- Job: hold down one edge of a clear inspection window on a rover's lid, without cracking it.
- The window is 3 mm acrylic, 106 mm long at this edge, and overlaps the lid's opening by 20 mm. It is bedded in silicone.
- Datum: midway between two M3 threads in the 3 mm lid. They lie 44 mm apart, 9 mm in from the window's edge. The acrylic has 4 mm holes there.
- Load: only the screws' clamping force and a hand leaning on the lid.
- Outdoors, in sun and showers; people handle the lid.
- Two a year.

Two screw heads straight on acrylic would press on small rings round its holes, where it cracks first. A flat strip under both heads spreads that force.

I cut it by laser from 3 mm 5052-H32 sheet, which stands the weather bare. It is 64 x 14 mm, so it reaches 10 mm past each hole. Across its width it ends 2 mm inside the window's edge and 4 mm short of the opening, and so presses only where the lid supports the acrylic.

The holes are 3.4 mm, clear for M3. Strip, window and lid add up to 9 mm, so a 10 mm screw fills the lid's thread. The corners have a 3 mm radius, and tumbling breaks the edges for the hand.

CAD program (CadQuery, mm):

```python
"""Hatch strip. The origin is midway between its holes, on its underside, which lies on top of the window and not on the lid; x runs along the window's edge."""

import cadquery as cq

CLEAR = {3: 3.4, 4: 4.5, 5: 5.5, 6: 6.6, 8: 9}

HATCH_STRIP = (64, 14, 3)
HATCH_SCREW_X = (-22, 22)

length, width, thick = HATCH_STRIP
strip = (
    cq.Workplane("XY")
    .box(length, width, thick, centered=(True, True, False))
    .edges("|Z")
    .fillet(3)
    .faces(">Z")
    .workplane(origin=(0, 0, thick))
    .pushPoints([(x, 0) for x in HATCH_SCREW_X])
    .hole(CLEAR[3])
)

result = strip
```
